Carries one finger of a two-jaw gripper and slides 4 mm outward. Datum: inner face, midway between the guide rods; x outward, z up.

- Rods 5 mm at y ±8, z 0, in four bushes, 7 mm outside and 8 long.
- Finger foot 9.9 wide, 5 thick, seated at z 6; M5 × 16 bolt with 1 mm washer at x 19, often reset. The finger must not twist.
- Drive pin 3 × 18 along y at x 6, z −7, fitted from the front; roller 6.2 long at its middle.
- Yoke tongue, 6.4 thick, rises round the pin; its 45° upper edge follows x + z = 6.4 when closed. The yoke rises 4 mm as the jaw slides out.
- Room: 25.9 along x, 26 across. Below z −5.5 only x 0 to 10.9 is free.
- Load at 7 bar: 120 N outward at z 32.5; pin 200 N inward and 200 N down; at worst double.
- 400 a year, low mass.

The finger's long lever decides the guide. I make the jaw 25 mm long and put a bush at each end of both rod bores, 17 mm between centres. The outer pair then carries about 335 N, or twice that at worst.

The bolt is undone at every resetting, so I choose 7075 aluminium, milled from bar and anodised. The M5 thread runs through 11.2 mm, of which the bolt uses 10. A channel 10 mm wide and 1.5 mm deep stops the finger twisting.

The underside sits at z −5.2. Only a lug 10 mm long goes down to z −11, to hold the pin. A 7 mm recess splits it into two cheeks, and its roof slopes at 45° with the tongue, so 0.4 mm stays clear through the whole stroke.

The pin hole is reamed for a slip fit and tapped M4 at both ends. Two short set screws clamp the pin between them, and it comes out without a press.

CAD program (CadQuery, mm):

```python
"""Jaw. Origin: on the inner face, midway between the guide rods."""

from math import radians, tan
import cadquery as cq

EDGE = 0.3  # edge break
LEAD = 0.3  # lead-in of holes and shafts
DRILL_POINT = 118
PITCH = {2.5: 0.45, 3: 0.5, 4: 0.7, 5: 0.8}  # ISO 261 coarse threads
TAP_ROOM = {2.5: 1, 3: 1, 4: 1.2, 5: 1.5}  # core hole beyond the thread
PIN_SLIP = 0.02
CAM_ANGLE = 45  # upper edge of the yoke's tongue to the vertical
ROD_Y = 8
ROD_Z = 51.5
JAW_L = 25
JAW_W = 25
JAW_TOP_Z = 59
CHANNEL_W, SEAT_Z, BOLT_X, BOLT_M = 10, 57.5, 19, 5
RECESS_W, RECESS_L = 7, 3
RECESS_LAND = 2  # below it the recess slopes with the tongue
JAW_UNDER_Z, LUG_L, LUG_Z = 46.3, 10, 40.5
PIN_X = 6
PIN_Z = 44.5
PIN_D = 3
PIN_M, PIN_THREAD = 4, 4.6  # the drive pin slips in and is clamped end to end between two set screws
BUSH_D = 7
SIDES = (-1, 1)


def point_length(d):
    return d / 2 / tan(radians(DRILL_POINT / 2))


top, seat, under, lug = (z - ROD_Z for z in (JAW_TOP_Z, SEAT_Z, JAW_UNDER_Z, LUG_Z))
land = seat - RECESS_LAND

jaw = (
    cq.Workplane("XY", origin=(0, 0, lug))
    .box(JAW_L, JAW_W, top - lug, centered=(False, True, False))
    .edges("|Z")
    .chamfer(EDGE)
    .faces(">Z")
    .edges()
    .chamfer(EDGE)
)

# The underside is cut back, leaving the lug for the drive pin
jaw = jaw.cut(
    cq.Workplane("XY", origin=(LUG_L, 0, lug))
    .box(JAW_L, JAW_W, under - lug, centered=(False, True, False))
)

# Finger channel
jaw = jaw.cut(
    cq.Workplane("YZ")
    .polyline(
        [
            (-CHANNEL_W / 2, seat),
            (CHANNEL_W / 2, seat),
            (CHANNEL_W / 2, top - EDGE),
            (CHANNEL_W / 2 + EDGE, top),
            (-CHANNEL_W / 2 - EDGE, top),
            (-CHANNEL_W / 2, top - EDGE),
        ]
    )
    .close()
    .extrude(JAW_L)
)

# Recess for the yoke's tongue
jaw = jaw.cut(
    cq.Workplane("XZ")
    .polyline(
        [
            (0, lug),
            (RECESS_L + (land - lug) * tan(radians(CAM_ANGLE)), lug),
            (RECESS_L, land),
            (RECESS_L, top),
            (0, top),
        ]
    )
    .close()
    .extrude(RECESS_W / 2, both=True)
)

# Bush bores, reamed through
jaw = jaw.cut(
    cq.Workplane("YZ")
    .pushPoints([(s * ROD_Y, 0) for s in SIDES])
    .circle(BUSH_D / 2)
    .extrude(JAW_L)
)
jaw = jaw.faces("<X or >X").edges("%CIRCLE").chamfer(LEAD)

# Drive pin hole, reamed through both cheeks and tapped at each end
pin_d = PIN_D + PIN_SLIP
core_d = PIN_M - PITCH[PIN_M]
thread_end = JAW_W / 2 - PIN_THREAD
core_end = thread_end - TAP_ROOM[PIN_M]
pin_hole = (
    cq.Workplane("XY", origin=(PIN_X, 0, PIN_Z - ROD_Z))
    .polyline(
        [
            (0, 0),
            (pin_d / 2, 0),
            (pin_d / 2, core_end - point_length(core_d - pin_d)),
            (core_d / 2, core_end),
            (core_d / 2, thread_end),
            (PIN_M / 2, thread_end),
            (PIN_M / 2, JAW_W / 2),
            (0, JAW_W / 2),
        ]
    )
    .close()
    .revolve(360, (0, 0, 0), (0, 1, 0))
)
jaw = jaw.cut(pin_hole).cut(pin_hole.mirror("XZ"))

# Bolt hole
jaw = jaw.cut(
    cq.Workplane("XY", origin=(BOLT_X, 0, lug)).circle(BOLT_M / 2).extrude(top - lug)
)

result = jaw
```
